- Core of a friction wheel that drives a 23 kg robot along the underside of a rail.
- The finished wheel is 80 across. Its polyurethane tread is 8 thick and 39 wide, and is moulded straight onto the hub.
- Shaft: 11.97 mm, with a 4 × 4 × 20 key that stands 1.5 proud. The seat is 39.5 long and ends at a 16 mm collar; a 15 mm washer and an M5 screw in the shaft's end clamp the hub against it.
- Room: a well 88 long; its one cheek stands 2 behind the collar's face.
- Load: pressed on the rail with 200 N; 2 N m, briefly 4.
- The wheel is changed in the tunnel, by hand.
- Light parts are welcome. 120 a year.

The tread settles the outside: 80 less twice 8 is 64 mm. I make the hub 40 wide, half a millimetre more than the shaft's seat, so the washer clamps the hub and doesn't bottom on the shaft.

It is turned from 6061, with a plain 12 mm bore that slides off by hand once the screw is out. The keyway is broached right through, 4 wide. At the brief 4 N m the key pushes with 4 / 0.006 = 667 N on about 16 × 1.5 mm, or 28 MPa, which aluminium carries.

The rim under the tread is knurled, so the polyurethane has more than its bond to hold by. Six 14 mm holes on a 40 circle take out about 100 g. They leave 5 mm under the tread and 6 between neighbours, and the keyway points between two of them.

The part in CadQuery (millimetres):

```python
"""Drive hub."""

import cadquery as cq

WHEEL_W = 40
WHEEL_HUB_D = 64
BORE_D = 12
KEY = 4
KEYWAY_TOP = 7.8
EDGE = 0.4  # lead-in chamfers

hub = (
    cq.Workplane("XY", origin=(0, 0, -WHEEL_W / 2))
    .circle(WHEEL_HUB_D / 2)  # knurled under the tyre
    .circle(BORE_D / 2)
    .extrude(WHEEL_W)
    .edges("%CIRCLE")
    .chamfer(EDGE)
    .faces(">Z")
    .workplane(origin=(0, 0, 0))
    .polarArray(40 / 2, 30, 360, 6)
    .hole(14)
)

keyway = cq.Workplane("XY").box(KEYWAY_TOP, KEY, WHEEL_W, centered=(False, True, True))  # keyway, DIN 6885

result = hub.cut(keyway)
```
